This is the moving piece of a spring-applied holding brake. Springs press it on a friction disc; a magnet pulls it 0.12 mm back. Radii and angles are from the shaft axis.

- Magnet poles behind it: radius 9.5 to 15.5 mm and 21 to 26.5 mm.
- Six springs push at radius 23.75 mm, every 60° from 0°, with 154 N in all.
- The disc rubs on its front between radii 16 and 20.8 mm. This face takes 1.0 N m.
- Three fixed posts, 5 mm across, at radius 23.75 mm and 30, 150 and 270°, guide it and take the torque.
- A square hub turns inside it, 22 mm over the corners.
- At 90° a fixed socket, 7 mm wide, reaches in to radius 21.6 mm. The part must pass over it at assembly.
- Housing bore 54.5 mm; dry, up to 120 °C.
- Its thickness affects the magnet's gap.
- 20,000 a year.

Soft steel carries the flux from one pole to the other, and DC01 blanks cleanly in a compound die. Both faces are then ground, because thickness and flatness count directly against a 0.12 mm gap.

At 2.8 mm thick, the ring offers 2π × 15.5 × 2.8 = 273 mm² to flux leaving the inner pole, of which it covers 339 mm². A much thinner ring would choke the pull.

The 23 mm bore clears the hub's corners by 0.5 mm, and the 53 mm outside covers the outer pole. Three slots, 5.25 mm wide and open outward, slide on the posts with 0.125 mm a side. Each takes only 1.0 / 0.02375 / 3 = 14 N, so the ring isn't likely to jam.

A notch 8.6 mm wide lets it pass the socket. The notch stops at radius 21 mm, outside the rubbing face.

CAD program (OpenSCAD, mm):

```openscad
// Armature.

$fn = 192;

BRAKE_D = 53;
COIL_GROOVE = [15.5, 21];
POST_R = 23.75;
POST_ANGLE = 30;
SPACER_D = 5;
ARMATURE_T = 2.8;
PLATE_BORE = 23;
LEAD_NOTCH_W = 8.6;

// A slot that is round about its centre and open toward +x.
module u_slot(width, length = 20) {
    circle(d = width);
    translate([0, -width / 2])
        square([length, width]);
}

// The ring's outline, notched to pass the fixed socket.
module brake_ring() {
    difference() {
        circle(d = BRAKE_D);
        circle(d = PLATE_BORE);
        translate([-LEAD_NOTCH_W / 2, COIL_GROOVE[1]])
            offset(r = 1.5) offset(delta = -1.5)
                square([LEAD_NOTCH_W, 10]);
    }
}

linear_extrude(height = ARMATURE_T)
    difference() {
        brake_ring();
        for (k = [0:2])
            rotate(POST_ANGLE + 120 * k)
                translate([POST_R - 0.4, 0])
                    u_slot(SPACER_D + 0.25);
    }
```
